A robot's vacuum port must carry a soft rubber suction cup for food, and this part joins the two. Depths run down the axis from the flat top of the cup's neck, 28.5 mm across.

- Cup socket, unstretched: 12.7 mm diameter to depth 2; 11.2 from 2.75 to 7.5; 14.2 from 7.8 to 9.1; tapering to 9.2 at 15.5; open at 16.7.
- Stretch the socket 0.9 mm on each side to seal it, and leave no deep pocket at its inner end.
- The cup goes on and comes off by hand, uncut, while this part stays in the port.
- Port: female 1/4-18 NPT, ASME B1.20.1; tightened to 13 N m with a 21 mm spanner.
- Air passage at least 8 mm.
- Loads: 32.4 N down, and 21.4 N sideways 65 mm below the datum.
- At most 35 g; food contact, washed at 90 °C.
- 5,000 a year, at low cost.

Low cost and a 21 mm spanner point to drawn 13/16 inch hexagon bar, 20.64 mm across flats. Its flats need no milling, so turning does the rest. Stainless 316 suits food and washing.

The spigot follows the socket 0.9 mm larger on each side. Its 16 mm collar sits 0.5 mm above the recess, to hold the neck tight. A 20 degree lead-in and an 11 mm nose, which passes the 11.2 mm throat freely, guide the rubber on. The collar's back is rounded to 1 mm so that the rubber rolls off uncut. The nose ends only 0.3 mm beyond the socket.

A 9 mm bore clears the air and leaves about 1 mm under the thread at the tip. At the 11.7 mm relief, where the threading tool runs out, 13 N m gives 64 MPa of shear, which the steel carries. 

At 5 mm high, the hexagon keeps the part near 30 g; 10 mm would add 12 g.

The model, in FreeCAD:

```python
"""Fitting."""

from math import atan, ceil, cos, degrees, pi, radians, sin, tan

import FreeCAD as App
import Part
from FreeCAD import Vector

HEX_AF = 25.4 * 13 / 16  # drawn hexagon bar, for a 13/16 inch or 21 mm spanner
HEX_D = 22  # over its turned corners
HEX_H = 5
HEX_FACE_D = 20.2
HEX_CHAMFER = 0.5
FLATS = 6
BORE_D = 9
BORE_BREAK = 0.1
NPT_LENGTH = 15.1
NPT_PITCH = 25.4 / 18
NPT_TAPER = 1 / 16  # on the diameter
NPT_E0 = 12.126
NPT_DEPTH = 0.76 * NPT_PITCH  # within the standard's limits
NPT_ANGLE = 60
TIP_D = 10.8
RELIEF_D = 11.7
RELIEF_W = 1.5  # run-out for the threading tool
RELIEF_R = 0.75  # leaves no corner for dirt
PILOT_D, PILOT_L = 14.5, 2
STEM_D, STEM_L = 13, 5
COLLAR_D, COLLAR_L = 16, 1.6
NOSE_D, NOSE_L = 11, 1.5  # enters the throat freely and keeps the cup straight
LEAD_IN = 20  # degrees from the axis
LEAD_OUT = 80  # the collar's back
LEAD_IN_R = 2  # at both ends of the lead-in
LEAD_OUT_R = 1  # the throat rolls over it when the cup is pulled off
SPIGOT_R = 0.5  # no edge may cut the rubber
NOSE_R = 0.3
INLET_CHAMFER = 0.2


def major_d(z):
    """Diameter over the thread's crests at a height on the fitting."""
    return NPT_E0 + NPT_DEPTH + (TIP_Z - z) * NPT_TAPER


TIP_Z = HEX_H + NPT_LENGTH
COLLAR_Z = -PILOT_L - STEM_L
LEAD_IN_Z = COLLAR_Z - COLLAR_L
NOSE_Z = LEAD_IN_Z - (COLLAR_D - NOSE_D) / 2 / tan(radians(LEAD_IN)) - NOSE_L
FLANK = tan(radians(NPT_ANGLE / 2))
ROOT_FLAT = NPT_PITCH / 2 - NPT_DEPTH * FLANK
THREAD_TOP_Z = TIP_Z - (major_d(TIP_Z) - TIP_D) / 2
THREAD_END_Z = HEX_H + RELIEF_W + NPT_DEPTH * FLANK
RUN_OUT_Z = HEX_H + RELIEF_W - ROOT_FLAT
SPIGOT = [  # radius and height of its corners, from the nose up
    (NOSE_D / 2, NOSE_Z),
    (NOSE_D / 2, NOSE_Z + NOSE_L),
    (COLLAR_D / 2, LEAD_IN_Z),
    (COLLAR_D / 2, COLLAR_Z - (COLLAR_D - STEM_D) / 2 / tan(radians(LEAD_OUT))),
    (STEM_D / 2, COLLAR_Z),
    (STEM_D / 2, -PILOT_L - (PILOT_D - STEM_D) / 2),
    (PILOT_D / 2, -PILOT_L),
    (PILOT_D / 2, 0),
]
SPIGOT_RADII = [NOSE_R, LEAD_IN_R, LEAD_IN_R, LEAD_OUT_R, SPIGOT_R, SPIGOT_R, SPIGOT_R, SPIGOT_R]


def rounded_face(points, radii):
    """Face of a polygon with its corners rounded, 0 for a sharp one."""
    arcs = []
    for i, (p, radius) in enumerate(zip(points, radii)):
        if not radius:
            arcs.append((p, p, p))
            continue
        back = (points[i - 1] - p).normalize()
        ahead = (points[(i + 1) % len(points)] - p).normalize()
        half = back.getAngle(ahead) / 2
        inward = (back + ahead).normalize()
        reach = radius / tan(half)
        arcs.append((p + back * reach, p + inward * (radius / sin(half) - radius), p + ahead * reach))
    edges = []
    for i, (start, middle, end) in enumerate(arcs):
        edges.append(Part.LineSegment(arcs[i - 1][2], start).toShape())
        if radii[i]:
            edges.append(Part.Arc(start, middle, end).toShape())
    return Part.Face(Part.Wire(edges))


head = [(HEX_FACE_D / 2, 0), (HEX_D / 2, HEX_CHAMFER), (HEX_D / 2, HEX_H - HEX_CHAMFER), (HEX_FACE_D / 2, HEX_H)]
nipple = [
    (RELIEF_D / 2, HEX_H),
    (RELIEF_D / 2, HEX_H + RELIEF_W),
    (major_d(THREAD_END_Z) / 2, THREAD_END_Z),
    (major_d(THREAD_TOP_Z) / 2, THREAD_TOP_Z),
    (TIP_D / 2, TIP_Z),
]
bore = [
    (BORE_D / 2 + BORE_BREAK, TIP_Z),
    (BORE_D / 2, TIP_Z - BORE_BREAK),
    (BORE_D / 2, NOSE_Z + INLET_CHAMFER),
    (BORE_D / 2 + INLET_CHAMFER, NOSE_Z),
]
# Drawn on the -x side, so that the seam is clear of the thread's start.
outline = [Vector(-r, 0, z) for r, z in SPIGOT + head + nipple + bore]
radii = SPIGOT_RADII + [0] * len(head) + [RELIEF_R] * 2 + [0] * (len(nipple) - 2 + len(bore))
fitting = rounded_face(outline, radii).revolve(Vector(0, 0, 0), Vector(0, 0, 1), 360)

# Spanner flats.
corner_r = HEX_AF / 2 / cos(pi / FLATS)
hexagon = [
    Vector(corner_r * cos(2 * pi * i / FLATS), corner_r * sin(2 * pi * i / FLATS), NOSE_Z - 1)
    for i in range(FLATS)
]
bar = Part.Face(Part.makePolygon(hexagon + hexagon[:1])).extrude(Vector(0, 0, TIP_Z - NOSE_Z + 2))
fitting = fitting.common(bar).removeSplitter()

# The thread's groove, from above the tip down to the relief.
high = 1.04 * NPT_DEPTH
wide = ROOT_FLAT / 2 + high * FLANK
turns = ceil((TIP_Z - RUN_OUT_Z) / NPT_PITCH)
z = RUN_OUT_Z + turns * NPT_PITCH
root = major_d(z) / 2 - NPT_DEPTH
path = Part.makeLongHelix(NPT_PITCH, turns * NPT_PITCH, root, degrees(atan(NPT_TAPER / 2)))
path.Placement = App.Placement(Vector(0, 0, z), App.Rotation(Vector(1, 0, 0), 180))
groove = Part.makePolygon([
    Vector(root, 0, z + ROOT_FLAT / 2),
    Vector(root, 0, z - ROOT_FLAT / 2),
    Vector(root + high, 0, z - wide),
    Vector(root + high, 0, z + wide),
    Vector(root, 0, z + ROOT_FLAT / 2),
])
fitting = fitting.cut(path.makePipeShell([groove], True, True))

result = fitting
Part.show(result)
```
